Two taper roller bearings 32010 X, 50 × 80 × 20 mm, carry a robot's wrist on one shaft, and this part sets the distance between their inner rings, and so their preload, when a locknut clamps the stack. The shaft is 50 mm in diameter; the outer rings rest on shoulders 70 mm apart, and the inner rings' facing ends, which are their narrow ones, are to stand nominally the same distance apart; the housing's bore between them is 70 mm wide and holds grease. One is fitted to each robot, 600 a year.

Preload here is a matter of hundredths of a millimetre, so the size that counts most is the length: nominally 70 mm, with both ends square. The bearings' widths alone vary by tenths, so no single length suits every robot. The ring is turned from C45 to a length of 71 mm and blackened against rust. The model still has it at 70 mm, without the extra length for grinding. In a trial fit with the nut tight, the fitter measures the shaft's end play; that play plus the preload is then ground off one end, which the grease keeps from rusting. With the length ground in, the fitter tightens the nut fully and has nothing to adjust.

The bore is 50.1 mm, so the ring slides over the shaft and can't hold the inner rings apart by sticking.

The outside is 56 mm, the most that bearing tables allow against the narrow end of this inner ring. A ring of 58 mm would be 2 mm over that, and the cage might rub on it. The 56 mm gives a wall of about 3 mm and 492 mm² of section, so each 10 kN of clamping puts only 20 MPa into it and shortens it by 0.007 mm. It also leaves 7 mm all round to the housing for grease. The 0.5 mm chamfers keep burrs away from the bearing faces. Grinding takes up to about 1 mm off its end, and the chamfers with it, so they must be cut there again before the ring goes in.

The model, in CadQuery:

```python
"""Wrist setting ring."""

import cadquery as cq

WRIST_BEARING_BORE = 50
WRIST_BEARING_WIDTH = 20

NOSE_W = 65
NOSE_SEAT = 10 + WRIST_BEARING_WIDTH


def sleeve(outer, bore, length):
    return (
        cq.Workplane("XY")
        .circle(outer / 2)
        .circle((bore + 0.1) / 2)
        .extrude(length)
        .faces("<Z or >Z")
        .edges()
        .chamfer(0.5)
    )


result = sleeve(56, WRIST_BEARING_BORE, 2 * (NOSE_W - NOSE_SEAT))  # any wider, and the bearings' cages may rub on it
```
